The open top of a sheet-steel hull needs a crosspiece along its end wall, to hold the two side walls apart and give the lid's seal something flat to sit on. Datum: the rim plane and the end wall's inner face. The side walls' inner faces are 476 mm apart; at the rim these walls fold outward, round an outside radius of 4 mm, into flanges that the seal runs on over. The seal is a foam strip 20 mm wide, centred 15 mm in from the end wall, and it presses down with about 20 kPa when the lid is on. The top must lie in the rim plane. A resistor on the same wall has its top 34 mm below the rim, and cables pass 59 mm in from the wall, so stay inside that. All joints will be closed all round, those under the seal are ground flush, and the hull is then oven-cured after painting. Outdoor use, 200 a year.

A square tube suits this: stiff both ways, flat on top and cut with a saw. I use 30 x 30 x 1.5 in S235, 476 mm long, which fits the room of 34 by 59. Its 3 mm corners leave 24 mm of flat for the 20 mm seal. At each end the side wall's fold leaves a groove across the seal's path, 4 mm wide at the top. It is only as deep as the tube's 1.5 mm wall, where it is still 0.9 mm wide and opens into the tube. The weld must bridge that gap and fill the groove before it is ground flush.

The load is small. 20 kPa on a 20 mm strip is 0.4 N/mm, and over 476 mm that bends the tube by about 0.06 mm even if only its ends hold it, so the seal's squeeze stays even. Welding shuts both ends, and trapped air would blow out through a seam in the oven. One 4 mm vent is therefore drilled at the middle of the underside, away from the seal and from standing water.

The model, in CadQuery:

```python
"""Rim tie, along x, top up. The origin is the tube's centre, 15 below the rim plane and 15 in from the end wall's inner face."""

import cadquery as cq

VENT_D = 4  # in every tube that welding shuts
RAIL, RAIL_WALL, RAIL_R = 30, 1.5, 3  # square tube
HULL_W = 480
HULL_T = 2
HULL_IN = HULL_W / 2 - HULL_T

length = 2 * HULL_IN
bore = RAIL - 2 * RAIL_WALL

tube = cq.Workplane("XY").box(length, RAIL, RAIL).edges("|X").fillet(RAIL_R)
inside = cq.Workplane("XY").box(length, bore, bore).edges("|X").fillet(RAIL_R - RAIL_WALL)
vent = cq.Workplane("XY").circle(VENT_D / 2).extrude(-RAIL)

result = tube.cut(inside).cut(vent)
```
